A gripper's piston rod slides 14 mm along a fixed tube, which keeps a passage open through the middle. This note is for that tube. Zero is its finger end.

The rod has a 17.7 mm bore and carries a 17 × 1.5 O-ring that runs between 23.5 and 37.5 mm and must slide over the finger end at assembly. A front plate with a 17.4 mm hole has three tabs, 5.8 wide and reaching in to radius 7.5, at 90°, 210° and 330°, between 0 and 2.28 mm. They must stop the tube turning and falling out.

At the other end, a cover has a 24.2 mm recess with its shoulder at 58.3 mm, then a 20 mm bore to its outer face at 62.8 mm. The rod's nut reaches 55.8 mm. Seal the tube in the cover at 0.8 MPa.

A 10 mm rod must pass, and accessories screw in at the cover end with M14 x 1. Make 500 a year.

The tube has two jobs, a clear passage and a smooth running surface for the rod's seal. I turn it from 6061-T6, hard anodise it and polish the 17.5 mm sealing diameter. The 13 mm bore passes the 10 mm rod and leaves a 2.25 mm wall.

The seal's own bore is 17 mm, so the nose is cut to 16.5 mm. Its slots then pass without touching the rubber, and a 2 mm ramp of 14° opens the seal to 17.5 mm.

Three slots, 6.4 mm wide and 2.6 mm deep, drop over the plate's tabs. At the other end a 24 mm flange, 1.5 mm thick, rests on the cover's shoulder and clears the nut by 1 mm. The tube is thus captive without screws.

The 19.85 mm head holds an O-ring in a 17.6 mm groove, which leaves 1.8 mm of wall over the M14 thread.

The part in FreeCAD (millimetres):

```python
"""Centre tube. Floats in its seal in the cover, shut in between the cover and the tabs of the centre plate."""

import FreeCAD as App
import Part
from FreeCAD import Vector

MOUNT_Z = 63.5
PLATE_Z = 0.7
ARM_ANGLES = (90, 210, 330)
EDGE = 0.3
HEAD_GROOVE = (17.6, 2)
NOSE_D, TUBE_BORE = 16.5, 13
TUBE_D, NOSE_L, RAMP_L = 17.5, 3.2, 2
TUBE_L = MOUNT_Z - PLATE_Z
TUBE_MOUTH = 0.8
TUBE_SLOT_W, TUBE_SLOT_DEPTH = 6.4, 2.6
HEAD_D, HEAD_L, HEAD_PLAY = 20, 4.5, 0.15
FLANGE_D = 24
FLANGE_T = 1.5
HEAD_SEAL_DEPTH = 2.3
TUBE_THREAD, TUBE_THREAD_L = 14, 14  # M14 x 1 for accessories


def groove_corners(from_d, groove, z):
    """Corners (radius, z) of an O-ring groove, going up."""
    d, w = groove
    return [(from_d / 2, z - w / 2), (d / 2, z - w / 2), (d / 2, z + w / 2), (from_d / 2, z + w / 2)]


bore, nose, tube, head, thread = TUBE_BORE / 2, NOSE_D / 2, TUBE_D / 2, (HEAD_D - HEAD_PLAY) / 2, TUBE_THREAD / 2
head_z = TUBE_L - HEAD_L
corners = [(bore + TUBE_MOUTH, 0), (nose - EDGE, 0), (nose, 2 * EDGE), (nose, NOSE_L), (tube, NOSE_L + RAMP_L),
           (tube, head_z - FLANGE_T), (FLANGE_D / 2, head_z - FLANGE_T), (FLANGE_D / 2, head_z - EDGE), (FLANGE_D / 2 - EDGE, head_z), (head, head_z),
           *groove_corners(2 * head, HEAD_GROOVE, TUBE_L - HEAD_SEAL_DEPTH), (head, TUBE_L - 2 * EDGE), (head - EDGE, TUBE_L),
           (thread, TUBE_L), (thread, TUBE_L - TUBE_THREAD_L), (bore, TUBE_L - TUBE_THREAD_L), (bore, TUBE_MOUTH)]
profile = Part.Face(Part.makePolygon([Vector(0, r, z) for r, z in corners + corners[:1]]))
part = profile.revolve(Vector(0, 0, 0), Vector(0, 0, 1), 360)

slot = Part.makeBox(TUBE_D, TUBE_SLOT_W, TUBE_SLOT_DEPTH, Vector(0, -TUBE_SLOT_W / 2, 0))
for angle in ARM_ANGLES:
    part = part.cut(slot.rotated(Vector(0, 0, 0), Vector(0, 0, 1), angle))

result = part.removeSplitter()
Part.show(result)
```
